- Closes one end of a barrel that holds a steel weight on a pool cleaner, and keeps the water off the steel.
- Datum: the step inside the barrel's mouth.
- Barrel: ASA. From the step outward the mouth is 3.7 mm deep, 28.84 mm in diameter at the step and 29.0 at the end. Inward of the step the bore is 27.7 mm.
- The weight, a steel tube of 26.9 mm outside diameter, ends 0.3 mm behind the step.
- Nothing should stand proud of the barrel's end.
- Load: 0.3 bar of water at 3 m depth, about 20 N on the cap. The weight is bedded and doesn't push.
- Never opened again. Sun and chlorinated water.
- Two per cleaner, 120,000 a year.

Since it is never opened, a plain plug will do, with no thread or snap. I mould it in ASA like the barrel, so that solvent cement fuses the two.

The plug is 28.8 mm across and 3.7 mm high, flush with the barrel's end. It tapers slightly, as the mouth does, which leaves about 0.1 mm all round for cement. A 0.4 mm chamfer leads it in. The bond is about 300 mm², so 20 N of water load shears it at 0.07 MPa.

A solid plug would sink in the middle as it cooled. The face is therefore 2 mm thick over a 1.7 mm hollow, with a skirt of about the same thickness. The pin gate sits in the middle of the outer face. On a flat face the gate's stub, up to about 0.3 mm high, would stand proud of the barrel's end. It therefore sits in a dimple, 4 mm across and 0.5 mm deep, which leaves 1.5 mm of wall under it.

The part in FreeCAD (millimetres):

```python
"""Ballast cap."""

import FreeCAD as App
import Part
from FreeCAD import Vector

BALLAST_D = 26.9
CAP_R, CAP_H, CAP_WALL = 14.4, 3.7, 2
DIMPLE_R, DIMPLE_DEPTH = 2, 0.5  # keeps the gate's stub below the barrel's end


def lathe(points):
    """A solid turned about Z from the (radius, station) points of its half section."""
    corners = [Vector(r, 0, z) for r, z in points]
    section = Part.Face(Part.makePolygon(corners + corners[:1]))
    return section.revolve(Vector(0, 0, 0), Vector(0, 0, 1), 360)


skirt_r = BALLAST_D / 2 - 1
cap = lathe([(skirt_r, 0), (CAP_R - 0.4, 0), (CAP_R - 0.09, 0.4), (CAP_R, CAP_H), (DIMPLE_R, CAP_H), (DIMPLE_R - 0.1, CAP_H - DIMPLE_DEPTH), (0, CAP_H - DIMPLE_DEPTH),
             (0, CAP_H - CAP_WALL), (skirt_r - 0.1, CAP_H - CAP_WALL)])

# round the inside corner between the skirt and the top wall
inner_corner = [e for e in cap.Edges
                if isinstance(e.Curve, Part.Circle)
                and abs(e.Curve.Center.z - (CAP_H - CAP_WALL)) < 1e-4
                and abs(e.Curve.Radius - (skirt_r - 0.1)) < 1e-4]
cap = cap.makeFillet(0.8, inner_corner)

result = cap
Part.show(result)
```
